Design the housing of an offset gearhead. Datum: motor face and axis.

- Motor: M3 threads on a 31 mm square.
- Host: M3 screws on the same square, at a mounting face 25 mm up; its 19 mm opening, centred at (8, 0), admits 3.5 mm.
- Bearing plate: 35.9 mm across and 3 mm high, then 31 mm across up to 5.3 mm, with 5.5 mm pads round two 2.5 mm pins, 14.1 mm out at 62° and 225°, which reach 10.3 mm and locate the housing.
- Output axis (8, 0): 6 mm shaft; gear 18.1 mm across, up to 18.5 mm; bush 10.025 x 8 mm from 19 mm.
- Idler axis (1.51, -10.39): wheel 14.6 mm across, 6.8 to 11.3 mm; bush 8.025 x 4 mm from 19.5 mm.

Stay within 42 mm square. Output torque reaches 2.2 N·m, tooth load 251 N. The motor is hot, the air damp and dusty. 20,000 a year.

Motor threads and host screws are in line, so the motor's screws must enter from the side. The case is a 37.6 mm barrel with four 10.5 mm ribs between two 4.5 mm flanges, which leaves 16 mm of room at each corner. Four diagonal slides form these pockets.

PBT-GF30 is light, stands the warmth and doesn't swell in damp air, so the bushes stay tight and in place. Their seats are cut after moulding, 0.04 mm under nominal. They share one holding with the 2.51 mm pin holes, which keeps the shafts in line. The plate's seat is 36.2 mm, loose enough for the pins to do the locating.

The hollow is cored into the ribs and widened for the idler wheel; the wall thins to about 0.9 mm beside one rib there. The pin bosses are slit, so that a web supports each slender core.

The front flange has 4 mm holes for threaded inserts, the rear one 4.8 mm holes for metal sleeves under the screws. An 18 mm boss, 3 mm high, houses the output bush behind a lip.

The part in FreeCAD (millimetres):

```python
"""Gear case."""

from math import cos, radians, sin, sqrt, tan
import FreeCAD as App
import Part
from FreeCAD import Vector

FRAME = 42
CORNER_D, CORNER_BLEND = 52.3, 2
HOLE_PITCH = 31  # NEMA 17 face: four M3 on a 31 square round a pilot of 22 x 2
LEAD_IN = 0.3
CORE_DRAFT = 2
CASE_L, FLANGE_T = 25, 4.5
BARREL_D, RIB_W, RIB_FILLET, MOULD_DRAFT = 37.6, 10.5, 0.8, 0.6
OFFSET, BOSS_D, BOSS_H, BOSS_HOLE_D = 8, 18, 3, 7
INSERT_D = 4
LIMITER_D = 4.8
CASE_BORE, CASE_FLOOR, LOBE_W, LOBE_R = 34.7, 2.5, 7, 19.2
PLATE_SEAT_D, PLATE_RIM = 36.2, 3
CORING_AT, CORING_D = (10.5, 18.2), 2.2
OUTPUT_BOSS_D, IDLER_BOSS_D = 15, 12
MODULE = 0.5
SHIFT = 0.4
PINION_TEETH, IDLER_TEETH, OUTPUT_TEETH = 14, 28, 35
FIRST_CENTRES = MODULE * (PINION_TEETH + IDLER_TEETH) / 2
SECOND_CENTRES = MODULE * (PINION_TEETH + OUTPUT_TEETH) / 2
IDLER_X = (FIRST_CENTRES**2 - SECOND_CENTRES**2 + OFFSET**2) / (2 * OFFSET)
IDLER_AT = (IDLER_X, -sqrt(FIRST_CENTRES**2 - IDLER_X**2))
OUTPUT_AT = (OFFSET, 0)
PLATE_H = 5.3
CASE_PIN_D, CASE_PIN_L, CASE_PIN_PLAY, CASE_PIN_R, CASE_PIN_ANGLES = 2.5, 10, 0.01, 14.1, (62, 225)
PIN_BOSS_D, PIN_BOSS_Z, PIN_CORE_D, PIN_SLOT_W = 5.5, PLATE_H + 0.3, 2.1, 1.6
IDLER_BUSH_D = 8
IDLER_BUSH_L = 4
MAIN_BUSH_D, MAIN_BUSH_L, BOSS_LIP, BUSH_PROUD = 10, 8, 1, 0.5
CASE_SEAT_UNDER = 0.04
FRONT_BUSH_Z = CASE_L + BOSS_H - BOSS_LIP - MAIN_BUSH_L
CASE_BOSS_Z = FRONT_BUSH_Z + BUSH_PROUD
ORIGIN, Z_DIR = Vector(0, 0, 0), Vector(0, 0, 1)


def polar(radius, angle):
    return radius * cos(radians(angle)), radius * sin(radians(angle))


def corner_holes():
    return [(x, y) for x in (-HOLE_PITCH / 2, HOLE_PITCH / 2) for y in (-HOLE_PITCH / 2, HOLE_PITCH / 2)]


def beside_corners(at):
    """A place and its seven mirror images."""
    return [(sx * x, sy * y) for x, y in (at, at[::-1]) for sx in (1, -1) for sy in (1, -1)]


def frame_block(height):
    """The 42 square with its corners on a circle."""
    block = Part.makeBox(FRAME, FRAME, height, Vector(-FRAME / 2, -FRAME / 2, 0))
    block = block.common(Part.makeCylinder(CORNER_D / 2, height))
    return block.makeFillet(CORNER_BLEND, [e for e in block.Edges if e.BoundBox.ZLength > 1])


def half_section(points):
    """A face of (radius, z) points, to be revolved about z."""
    corners = [Vector(r, 0, z) for r, z in points]
    return Part.Face(Part.makePolygon(corners + corners[:1]))


def rounded_rectangle(length, width, radius, z):
    x, y = length / 2 - radius, width / 2 - radius
    return Part.Wire([
        Part.makeCircle(radius, Vector(x, y, z), Z_DIR, 0, 90),
        Part.makeLine(Vector(x, y + radius, z), Vector(-x, y + radius, z)),
        Part.makeCircle(radius, Vector(-x, y, z), Z_DIR, 90, 180),
        Part.makeLine(Vector(-x - radius, y, z), Vector(-x - radius, -y, z)),
        Part.makeCircle(radius, Vector(-x, -y, z), Z_DIR, 180, 270),
        Part.makeLine(Vector(-x, -y - radius, z), Vector(x, -y - radius, z)),
        Part.makeCircle(radius, Vector(x, -y, z), Z_DIR, 270, 360),
        Part.makeLine(Vector(x + radius, -y, z), Vector(x + radius, y, z)),
    ])


def tip_diameter(teeth, shift):
    return MODULE * (teeth + 2 + 2 * shift)


CASE_PINS = [polar(CASE_PIN_R, angle) for angle in CASE_PIN_ANGLES]
CASE_BORES = [(OUTPUT_AT, MAIN_BUSH_D - CASE_SEAT_UNDER, CASE_BOSS_Z, FRONT_BUSH_Z + MAIN_BUSH_L),
              (IDLER_AT, IDLER_BUSH_D - CASE_SEAT_UNDER, CASE_BOSS_Z, CASE_BOSS_Z + IDLER_BUSH_L),
              *[(at, CASE_PIN_D + CASE_PIN_PLAY, PIN_BOSS_Z, CASE_PIN_L + 1) for at in CASE_PINS]]


def corner_pocket():
    """The room between two ribs and the flanges, on the diagonal that is +x here; a slide forms it."""
    screw, lean = HOLE_PITCH / sqrt(2), tan(radians(MOULD_DRAFT))
    pocket = Part.makeBox(FRAME / 2, FRAME / 2, CASE_L, Vector(RIB_W / 2, RIB_W / 2, 0))
    pocket = pocket.cut(Part.makeCylinder(BARREL_D / 2, CASE_L))
    at_barrel = [e for e in pocket.Edges if e.BoundBox.ZLength > 1
                 and sqrt(e.CenterOfMass.x**2 + e.CenterOfMass.y**2) < BARREL_D / 2 + 0.01]
    pocket = pocket.makeFillet(RIB_FILLET, at_barrel)
    pocket = pocket.rotated(ORIGIN, Z_DIR, -45)
    side = half_section([(0, FLANGE_T + screw * lean), (2 * screw, FLANGE_T - screw * lean), (2 * screw, CASE_L - FLANGE_T + screw * lean), (0, CASE_L - FLANGE_T - screw * lean)])
    side.translate(Vector(0, -FRAME, 0))
    return pocket.common(side.extrude(Vector(0, 2 * FRAME, 0)))


def case_hollow():
    """The hollow of the gear case, cored out into the four ribs."""
    depth = CASE_L - CASE_FLOOR
    lean = depth * tan(radians(MOULD_DRAFT))
    room = Part.makeCone(CASE_BORE / 2, CASE_BORE / 2 - lean, depth)
    lobe = Part.makeLoft([rounded_rectangle(2 * LOBE_R, LOBE_W, 1, 0),
                          rounded_rectangle(2 * (LOBE_R - lean), LOBE_W - 2 * lean, 1 - lean, depth)], True, True)
    for turn in (0, 90):
        room = room.fuse(lobe.rotated(ORIGIN, Z_DIR, turn))
    # room for the idler wheel
    r = tip_diameter(IDLER_TEETH, -SHIFT) / 2 + 0.5
    room = room.fuse(Part.makeCone(r, r - lean, depth, Vector(*IDLER_AT, 0)))
    return room.removeSplitter()


def case_room():
    """The hollow, with the seat of the bearing plate."""
    seat = half_section([(0, 0), (PLATE_SEAT_D / 2 + LEAD_IN, 0), (PLATE_SEAT_D / 2, LEAD_IN), (PLATE_SEAT_D / 2, PLATE_RIM), (0, PLATE_RIM)])
    room = case_hollow().fuse(seat.revolve(ORIGIN, Z_DIR, 360))
    # the rear flange is cored from its hidden side
    corings = [Part.makeCone(CORING_D / 2, CORING_D / 2 - 0.1, FLANGE_T - 1.8, Vector(x, y, 0))
               for x, y in beside_corners(CORING_AT)]
    return room.multiFuse(corings).removeSplitter()


def at_pins(shape):
    """Copies of a shape at the pins, with its +x pointing outward."""
    return [shape.transformed(App.Placement(Vector(*at, 0), App.Rotation(Z_DIR, angle)).toMatrix())
            for at, angle in zip(CASE_PINS, CASE_PIN_ANGLES)]


def pin_boss_outline(grow, z):
    r, x = PIN_BOSS_D / 2 + grow, CASE_BORE / 2 - CASE_PIN_R + 0.5 + grow
    return Part.Wire([
        Part.makeLine(Vector(x, -r, z), Vector(x, r, z)),
        Part.makeLine(Vector(x, r, z), Vector(0, r, z)),
        Part.Arc(Vector(0, r, z), Vector(-r, 0, z), Vector(0, -r, z)).toShape(),
        Part.makeLine(Vector(0, -r, z), Vector(x, -r, z)),
    ])


def pin_core_outline(inset, z):
    """A round hole with a slot toward -x; the corners between them are rounded by the inset."""
    r, w = PIN_CORE_D / 2, PIN_SLOT_W / 2
    corner = Vector(-sqrt(r**2 - w**2), w, z)
    to_slot = Vector(0, -1, 0)
    to_hole = Vector(-corner.x / r, -corner.y / r, 0)
    between = to_slot + to_hole
    between.normalize()
    upper = [Vector(-PIN_BOSS_D / 2 - 0.5 + inset, w - inset, z),
             corner + to_slot * inset, corner + between * inset, corner + to_hole * inset]
    lower = [Vector(p.x, -p.y, p.z) for p in upper]
    return Part.Wire([
        Part.makeLine(lower[0], upper[0]),
        Part.makeLine(upper[0], upper[1]),
        Part.Arc(upper[1], upper[2], upper[3]).toShape(),
        Part.Arc(upper[3], Vector(r - inset, 0, z), lower[3]).toShape(),
        Part.Arc(lower[3], lower[2], lower[1]).toShape(),
        Part.makeLine(lower[1], lower[0]),
    ])


def pin_cores():
    """The cored holes of the pins are slit toward the hollow, so that a web ties each slender core to the main one."""
    top = CASE_L - CASE_FLOOR
    lean = (top - PIN_BOSS_Z) * tan(radians(MOULD_DRAFT))
    core = Part.makeLoft([pin_core_outline(0.001, PIN_BOSS_Z), pin_core_outline(lean, top)], True, True)
    return at_pins(core)


floor = CASE_L - CASE_FLOOR
pocket = corner_pocket()
case = frame_block(CASE_L)
case = case.makeChamfer(LEAD_IN, [e for e in case.Edges if e.CenterOfMass.z > CASE_L - 0.01])
for turn in (45, 135, 225, 315):
    case = case.cut(pocket.rotated(ORIGIN, Z_DIR, turn))

boss = Part.makeCone(BOSS_D / 2, BOSS_D / 2 - BOSS_H * tan(radians(MOULD_DRAFT)), BOSS_H, Vector(*OUTPUT_AT, CASE_L))
boss = boss.makeChamfer(LEAD_IN, [e for e in boss.Edges if e.CenterOfMass.z > CASE_L + BOSS_H - 0.01])
case = case.fuse(boss).removeSplitter()
case = case.cut(case_room())

for at, d in ((OUTPUT_AT, OUTPUT_BOSS_D), (IDLER_AT, IDLER_BOSS_D)):  # the bosses of the two bushes run into each other
    h = floor - CASE_BOSS_Z
    case = case.fuse(Part.makeCone(d / 2 - h * tan(radians(CORE_DRAFT)), d / 2, h, Vector(*at, CASE_BOSS_Z)))

# bosses for the pins, along the wall and cored out
grow = (floor - PIN_BOSS_Z) * tan(radians(MOULD_DRAFT))
pin_boss = Part.makeLoft([pin_boss_outline(0, PIN_BOSS_Z), pin_boss_outline(grow, floor)], True, True)
for shape in at_pins(pin_boss):
    case = case.fuse(shape)
case = case.removeSplitter()
for core in pin_cores():
    case = case.cut(core)

for at, d, start, end in CASE_BORES:
    case = case.cut(Part.makeCylinder(d / 2, end - start, Vector(*at, start)))
    case = case.cut(Part.makeCone(d / 2 + LEAD_IN, d / 2, LEAD_IN, Vector(*at, start)))
case = case.cut(Part.makeCylinder(BOSS_HOLE_D / 2, BOSS_H, Vector(*OUTPUT_AT, CASE_L)))

for x, y in corner_holes():  # a 2 mm key reaches the cap screws through the threads of the inserts
    case = case.cut(Part.makeCylinder(LIMITER_D / 2, FLANGE_T + 1, Vector(x, y, 0)))
    case = case.cut(Part.makeCylinder(INSERT_D / 2, FLANGE_T + 1, Vector(x, y, CASE_L - FLANGE_T - 1)))

result = case.removeSplitter()
Part.show(result)
```
